Both flanks of a robot's forearm are open, and each gets a long, light cover. Please design one seal that serves either flank; we need 600 a year.

The datum is the wrist axis, with x toward the elbow. The forearm's face is 86 mm wide, ends in a half circle of 43 mm radius round the datum, and is cut square at x = 238. The opening in it leaves a seat 5 mm wide along the sides and the round end, and 14 mm at the square end. Six M3 screws hold the cover, at x = 230 (33 mm either side of the centre line) and at x = 114 and 47 (34.5 mm either side). At the inner four, lugs widen the seat to about 12 mm: short ones at x = 114, and shallow ones about 65 mm long at x = 47. On one flank a cable loop moves inside the opening and glides along these long lugs. The cover closes to 1 mm above the face. One cover is a thin plastic moulding and bends easily. Expect dust and splashes.

From the last screw round the end to its partner there are about 220 mm without any clamping. Solid rubber would lift a thin cover there, so the seal must be soft. I use closed-cell foam, which keeps splashes out, 1.5 mm thick and squeezed by a third to 1 mm.

It is a flat frame, laser cut from sheet. Its outer edge stays 0.5 mm inside the forearm's, so no foam sticks out: 280 mm long and 85 mm wide. The inner edge follows the opening, which leaves a band of 4.5 mm along the sides and 13.5 mm at the square end.

Each screw passes a 3.2 mm hole, and the six holes locate the frame during fitting. On the lugs the foam ends flush with the opening. A full eye of 5 mm radius round each screw would reach past the lugs and hang over the opening, by 1.3 mm at x = 114 and by 1.7 mm at x = 47, where the cable loop would rub on the foam. Without eyes, at least 1.6 mm of foam stays round each hole. Because it is symmetrical about the centre line, the same frame fits either flank.

CAD program (build123d, mm):

```python
"""Forearm gasket. Here the wrist axis is at x = 365 and x runs away from the elbow, so the brief's x is 365 less the x used here."""

import math
from functools import cache
from typing import NamedTuple
from build123d import *

FOREARM = 365
PITCH = {3: 0.5, 4: 0.7, 5: 0.8, 6: 1, 8: 1.25, 12: 1.75}
CLEAR = {3: 3.4, 4: 4.5, 5: 5.5, 6: 6.6, 8: 9, 12: 13.5}
FOAM_T = 1.5
LINK_WALL = 12
FOREARM_ROOT = 127
FOREARM_R = 43
FOREARM_Y = 52
FOREARM_WALL = 5
CROTCH_X = 255
COVER_LUGS = [(x, z) for x in (251, 318) for z in (-34.5, 34.5)]
COVER_SCREWS = [(135, -33), (135, 33), *COVER_LUGS]
LOOP_X = 285
X = Vector(1, 0, 0)
Y = Vector(0, 1, 0)


def side(y, x=0, z=0):
    """A plane that looks along -y; its sketch is drawn in x and z."""
    return Plane((x, y, z), X, -Y)


class Holes(NamedTuple):
    """Like holes in one face. The plane lies on their mouths (on the floor of a spot face) and looks out of the piece."""

    kind: str  # plain, tapped, reamed, sunk (countersunk for a screw of size d) or spot
    plane: Plane
    points: list
    d: float
    depth: float
    blind: bool = False
    pitch: float = 0

    def places(self, lift=0):
        return [self.plane.location * Pos(u, v, lift) for u, v in self.points]

    def clearance(self, t, kind="plain"):
        """The holes for these screws in a piece of thickness t that lies on this face."""
        return Holes(kind, self.plane.offset(t), self.points, self.d if kind == "sunk" else CLEAR[self.d], t)

    def spot(self, d, depth):
        return Holes("spot", self.plane, self.points, d, depth)

    def first(self):
        return self._replace(points=self.points[:1])

    def from_behind(self):
        plane = Plane(self.plane.offset(-self.depth).origin, self.plane.x_dir, -self.plane.z_dir)
        return self._replace(plane=plane, points=[(u, -v) for u, v in self.points])


def tapped(plane, points, m, depth, blind=False, pitch=None):
    return Holes("tapped", plane, points, m, depth, blind, pitch or PITCH[m])


def corners(w, h, u=0, v=0):
    return [(u + a * w / 2, v + b * h / 2) for a, b in ((1, 1), (-1, 1), (-1, -1), (1, -1))]


CABLE_COVER_THREADS = tapped(side(-FOREARM_Y), COVER_SCREWS, 3, 7, True)


def outline(points):
    """A sketch through (u, v) or (u, v, corner radius)."""
    with BuildSketch() as sketch:
        Polygon(*[p[:2] for p in points], align=None)
        for u, v, radius in (p for p in points if len(p) == 3):
            fillet(sketch.vertices().sort_by_distance((u, v, 0))[0], radius)
    face = sketch.face()
    return face if face.normal_at().Z > 0 else -face


def panel(w, h, radius, u=0, v=0):
    return outline([(*p, radius) if radius else p for p in corners(w, h, u, v)])


def span(u0, u1, v0, v1, radius=0):
    return panel(u1 - u0, v1 - v0, radius, (u0 + u1) / 2, (v0 + v1) / 2)


def forearm_plan(root, radius, corner=0):
    with BuildSketch() as plan:
        add(span(root, FOREARM, -radius, radius))
        with Locations((FOREARM, 0)):
            Circle(radius)
        if corner:
            fillet(plan.vertices().sort_by(Axis.X)[:2], corner)
    return plan.face()


@cache
def forearm_pocket():
    """The opening of each side, round the lugs of the cover's screws. Those next to the wrist axis have a long flank, along which the cable loop glides."""
    wall = FOREARM_R - FOREARM_WALL
    with BuildSketch() as plan:
        add(forearm_plan(FOREARM_ROOT + LINK_WALL + 2, wall, 6))
        for x, z in COVER_LUGS:
            way = math.copysign(1, z)
            flank, tip, radius = (40, 8, 40) if x > LOOP_X else (12, 9, 5)
            add(outline([(x - flank, way * (wall + 2)), (x, way * (wall - tip), radius), (x + flank, way * (wall + 2))]), mode=Mode.SUBTRACT)
        fillet([v for v in plan.vertices() if abs(abs(v.Y) - wall) < 0.01 and CROTCH_X - 30 < v.X < FOREARM - 10], 6)
    return plan.face()


def lift(threads, gap):
    """A cover stands off its seat by its squeezed gasket."""
    return Pos(gap * threads.plane.z_dir)


outer = forearm_plan(FOREARM_ROOT + 0.5, FOREARM_R - 0.5, 2)
inner = forearm_pocket()
threads = CABLE_COVER_THREADS
t = FOAM_T

with BuildPart() as part:
    with BuildSketch():
        add(outer)
        add(inner, mode=Mode.SUBTRACT)  # flush with the lugs, so that no foam reaches the cable loop
        with Locations(*threads.points):
            Circle(threads.d / 2 + 0.1, mode=Mode.SUBTRACT)
    extrude(amount=t)

result = part.part
```
